Air at up to 8 bar drives this part 17.6 mm along an oval bore of 68 x 46 mm in a gripper. Take the end face of its 15.96 mm rod as z 0. The rod has a 10 mm square socket, 4.15 deep, with corners of 2 mm radius and an M6 thread below, and is the only guide. An O-ring 7 x 1.5 on the socket's floor keeps air from passing the screw, and needs a gland 1.15 mm high. With the jaws open, a boss of 32 x 25 mm round the rod reaches z -1.5, a bush 24 mm across reaches z 0 and stops the piston, and the bore's floor lies at z -9. At the other end it stops in a cover recess of 42 x 35 mm, 4.5 mm above the rod's end; round the recess, the cover reaches down to z -1.7. Air openings below and the bore's wider mouth above confine its seal to between z -7.2 and -3.8. Magnetic switches in the front wall, 4.7 mm outside the bore, must sense it. Make 1,500 a year.

The rod guides it, so the rim must keep off the bore. I leave 0.25 mm a side and cut rim, seal groove and hub in one holding. It is milled from 7075-T6 and anodised with the hub masked.

A square hub of 9.96 mm, 3 long, fits the rod's socket and squeezes the O-ring under it to 1.15. It centres the piston and turns by only about 0.4° at its nominal play, which keeps the oval off the walls.

The rim is 6 mm high and hangs low round the boss, thanks to a hollow of 34 x 27 mm, 8.5 deep. Its groove, 3.3 mm wide, lies just between the air openings and squeezes a 2.5 mm O-ring to 2.1. The crown of 40 x 33 mm enters the cover, with 4.5 mm of metal over the rod for a countersunk M6 head.

Two holes of 5.1 mm hold magnets, one near each long side, so it can go in either way round.

CAD program (OpenSCAD, mm):

```openscad
// Piston. Here z runs from the rim's face on the rod side; the rod's end face, z 0 in the brief, lies at z 8.5.

$fn = 180;
eps = 0.01;

LEAD_IN = 0.3;
BORE_L = 68;
BORE_W = 46;
ROD_M = 6;
PISTON_H = 13;
RIM_H = 6;
PISTON_GAP = 0.25;
HOLLOW_L = 34;
HOLLOW_W = 27;
HOLLOW_DEPTH = 8.5;
CROWN_L = 40;
CROWN_W = 33;
HUB_W = 10;
HUB_R = 2.2;
HUB_H = 3;
HUB_PLAY = 0.04;
PISTON_HOLE_D = 6.4;
PISTON_HEAD_H = 3.3;
PISTON_SCREW_SUNK = 0.3;
SEAL_GLAND = 2.1;
SEAL_GROOVE_W = 3.3;
MAGNET_Y = 17.3;
MAGNET_HOLE_D = 5.1;
MAGNET_DEPTH = 4.2;
PISTON_SINK_D = ROD_M + 2 * (PISTON_HEAD_H + PISTON_SCREW_SUNK);
MAGNETS = [[0, -MAGNET_Y], [0, MAGNET_Y]];

module slot(length, width) {
    hull()
        for (side = [-1, 1])
            translate([side * (length - width) / 2, 0])
                circle(d = width);
}

// The band that an O-ring's groove takes inside an oval bore.
module ring_groove(length, width, gland) {
    difference() {
        slot(length, width);
        slot(length - 2 * gland, width - 2 * gland);
    }
}

module rim() {
    length = BORE_L - 2 * PISTON_GAP;
    width = BORE_W - 2 * PISTON_GAP;
    hull() {
        linear_extrude(RIM_H)
            slot(length - 2 * LEAD_IN, width - 2 * LEAD_IN);
        translate([0, 0, LEAD_IN])
            linear_extrude(RIM_H - 2 * LEAD_IN)
                slot(length, width);
    }
}

module hub_profile(inset = 0) {
    offset(r = HUB_R - inset)
        square(HUB_W - HUB_PLAY - 2 * HUB_R, center = true);
}

module hub() {
    translate([0, 0, HOLLOW_DEPTH - HUB_H])
        hull() {
            linear_extrude(HUB_H)
                hub_profile(LEAD_IN);
            translate([0, 0, LEAD_IN])
                linear_extrude(HUB_H - LEAD_IN + eps)
                    hub_profile();
        }
}

module screw_hole() {
    sink_h = (PISTON_SINK_D - PISTON_HOLE_D) / 2;
    translate([0, 0, -eps])
        cylinder(d = PISTON_HOLE_D, h = PISTON_H + 2 * eps);
    translate([0, 0, PISTON_H - sink_h])
        cylinder(r1 = PISTON_HOLE_D / 2, r2 = PISTON_SINK_D / 2 + eps, h = sink_h + eps);
}

difference() {
    union() {
        difference() {
            union() {
                rim();
                linear_extrude(PISTON_H)
                    slot(CROWN_L, CROWN_W);
            }
            translate([0, 0, (RIM_H - SEAL_GROOVE_W) / 2])
                linear_extrude(SEAL_GROOVE_W)
                    ring_groove(BORE_L, BORE_W, SEAL_GLAND);
            // Hollow over the boss, the square hub, and the screw
            translate([0, 0, -eps])
                linear_extrude(HOLLOW_DEPTH + eps)
                    slot(HOLLOW_L, HOLLOW_W);
        }
        hub();
    }
    screw_hole();
    for (p = MAGNETS)
        translate([p[0], p[1], -eps])
            cylinder(d = MAGNET_HOLE_D, h = MAGNET_DEPTH + eps);
}
```
